In a clay-printing head, a turning screw pushes paste down through a tube to the outlet. The tube is the part wanted.

Heights are from its lower face.
- Below: a clamped joint to DIN 32676, rim 50.5 mm, gasket bead on Ø43.5.
- Above: the hopper's neck, Ø36, of 304, whose end face is at 124.56 mm. It has an M30 × 1.5 inside thread, 12.5 mm deep, then a Ø28.5 bore. The hopper's floor lies 14.9 mm above the neck's end face.
- The screw is Ø21.7 and runs from 7 mm up through the whole tube. It needs 0.1 to 0.2 mm of room all round.
- The clay must move down, not round with the screw.
- Pressure is up to 3.2 MPa with the outlet blocked. The screw can put 60 N m into the tube, which must not unscrew it.
- Abrasive clay, daily washing. The customer changes a worn tube with a spanner. 1,000 a year.

The tube is turned from 304 bar, which stands the washing. It has no hardened liner: it will wear, and is changed whole.

The bore is 22 mm, 0.15 mm round the screw. Six straight grooves, 4 mm wide and 0.8 mm deep, hold the clay against turning. They run the full length, so a broach can pass right through.

Outside it is Ø33, with the clamp's rim and bead groove turned on the lower end. The upper end has an M30 × 1.5 spigot, 14 mm long. The thinnest wall is 1.8 mm, between the thread's relief and the grooves' corners; 3.2 MPa gives about 21 MPa there.

A Ø37 collar seats on the neck and has two flats, 34 mm across. Tightened to 80 N m, the tube stays put against the screw's 60 N m. That torque shears the relief at about 42 MPa at most. It also stretches it: with a greased thread, at a friction of 0.1, the pull is about 23 kN, which over 197 mm² is 115 MPa. Together they come to about 136 MPa, and 304 yields at about 200 MPa.

The neck is of 304 too, and dry the two would gall and could seize, so that the customer could not change the tube. So thread and collar face are coated with anti-seize paste for stainless steel each time a tube goes in, and a sachet of it comes with every spare tube. Greased so, the tube still takes about 69 N m to loosen, against the screw's 60 N m.

The part in build123d (millimetres):

```python
"""Barrel."""

import math
from collections import namedtuple
from build123d import *

WAYS = {"+X": ((0, 1, 0), (1, 0, 0)), "-X": ((0, -1, 0), (-1, 0, 0)), "+Y": ((1, 0, 0), (0, 1, 0)),
        "-Y": ((1, 0, 0), (0, -1, 0)), "+Z": ((1, 0, 0), (0, 0, 1)), "-Z": ((1, 0, 0), (0, 0, -1))}
HERE = Location()


def facing(way, x=0, y=0, z=0):
    """A seat: a frame on a face, its z pointing out of the metal."""
    return Location(Plane((x, y, z), *WAYS[way]))


def up(z):
    return Pos(0, 0, z)


def radial(r, angle, z):
    return Rot(0, 0, angle) * facing("+X", r, 0, z)


def corners(x, y):
    return [(x, y), (-x, y), (-x, -y), (x, -y)]


LEAD_IN = 0.5
THIN = 1.52
CONE_LOW, CONE_TOP, CONE_R0, CONE_R1, CONE_BEND = -106, 66, 16, 56.5, 3.2  # inside of the hopper
CONE_SLOPE = (CONE_R1 - CONE_R0) / (CONE_TOP - CONE_LOW)
Clamp = namedtuple("Clamp", "ferrule_d bead_d tube_d bore outer_d height wing")  # rims, bead grooves and 20 degree flanks of DIN 32676
BORE_D = 22
BARREL_D = 33
BARREL_THREAD = 30  # it and the collar's face get anti-seize paste at each fitting, as the neck is of 304 too
NECK_L = 17
NECK_SEAT_R = 17.5
BARREL_GROOVES, BARREL_GROOVE_W, BARREL_GROOVE_R = 6, 4, 11.8
Wing = namedtuple("Wing", "reach span r tilt")  # of a clamp's screw
TUBE_CLAMP = Clamp(50.5, 43.5, BARREL_D, BORE_D, 57, 15, Wing(26, 22, 8, 90))
FERRULE_LAND = 2.85
GASKET_T = 1
BEAD_R = 1.6
NOZZLE_JOINT = up(-247.5)
CONE_FLAT = CONE_R0 - CONE_BEND * math.tan(math.pi / 4 - math.atan(CONE_SLOPE) / 2)
NECK_Z = round(CONE_LOW + CONE_BEND + NECK_SEAT_R - CONE_FLAT - (CONE_BEND + THIN) * math.sqrt(2), 2) - NECK_L  # its 45 degree seat centres on the cone's bend
BARREL_L = NECK_Z - NOZZLE_JOINT.position.Z - GASKET_T / 2
COLLAR_D, COLLAR_L, COLLAR_BEVEL, BARREL_FLATS, FLATS_ANGLE = 37, 12, 4.5, 34, 42


def outline(points):
    """A face through (x, y), or (x, y, radius) where the corner is rounded."""
    face = Face(Wire.make_polygon([(p[0], p[1]) for p in points]))
    for x, y, radius in (p for p in points if len(p) == 3):
        face = face.fillet_2d(radius, [face.vertices().sort_by_distance((x, y, 0))[0]])
    return face if face.normal_at().Z > 0 else -face


def pad(face, seat, height, mode=Mode.ADD, taper=0):
    extrude(seat * face, amount=height, taper=taper, mode=mode)


def turned(profile, seat=HERE, mode=Mode.ADD, arc=360):
    """Revolves (radius, z) points about the seat's z."""
    revolve(seat * Plane.XZ.location * outline(profile), axis=Axis(seat), revolution_arc=arc, mode=mode)


def ferrule(clamp, tube_d=None):
    """The rim of a clamp ferrule, from its face at z = 0 back to the tube."""
    rim, tube = clamp.ferrule_d / 2, (tube_d or clamp.tube_d) / 2
    return [(rim, 0), (rim, FERRULE_LAND), (tube, FERRULE_LAND + (rim - tube) * math.tan(math.radians(20)))]


def bead_groove(clamp):
    add(Solid.make_torus(clamp.bead_d / 2, BEAD_R), mode=Mode.SUBTRACT)


def ferrule_part(profile, clamp=TUBE_CLAMP):
    with BuildPart() as part:
        turned(profile)
        bead_groove(clamp)
    return part.part


COLLAR = [(BARREL_D / 2, BARREL_L - COLLAR_L), (COLLAR_D / 2, BARREL_L - COLLAR_L + COLLAR_BEVEL), (COLLAR_D / 2, BARREL_L - COLLAR_BEVEL), (16.9, BARREL_L)]
BARREL_SPIGOT = [(r, BARREL_L + z) for r, z in ((13.8, 0), (13.8, 3), (BARREL_THREAD / 2, 3), (BARREL_THREAD / 2, 10), (14, 11), (14, 14))]
BARREL = [(BORE_D / 2, 0), *ferrule(TUBE_CLAMP), *COLLAR, *BARREL_SPIGOT, (BORE_D / 2 + LEAD_IN, BARREL_L + 14), (BORE_D / 2, BARREL_L + 13.5)]
FLAT_SEATS = [radial(BARREL_FLATS / 2, FLATS_ANGLE + turn, BARREL_L - COLLAR_L / 2) for turn in (0, 180)]

with BuildPart() as part:
    add(ferrule_part(BARREL))
    with BuildSketch():
        with PolarLocations(BARREL_GROOVE_R, BARREL_GROOVES):
            Rectangle(2, BARREL_GROOVE_W, align=(Align.MAX, Align.CENTER))
    extrude(amount=BARREL[-2][1], mode=Mode.SUBTRACT)
    for seat in FLAT_SEATS:  # spanner flats
        pad(outline(corners(12, COLLAR_L / 2)), seat, 5, Mode.SUBTRACT)

result = part.part
```
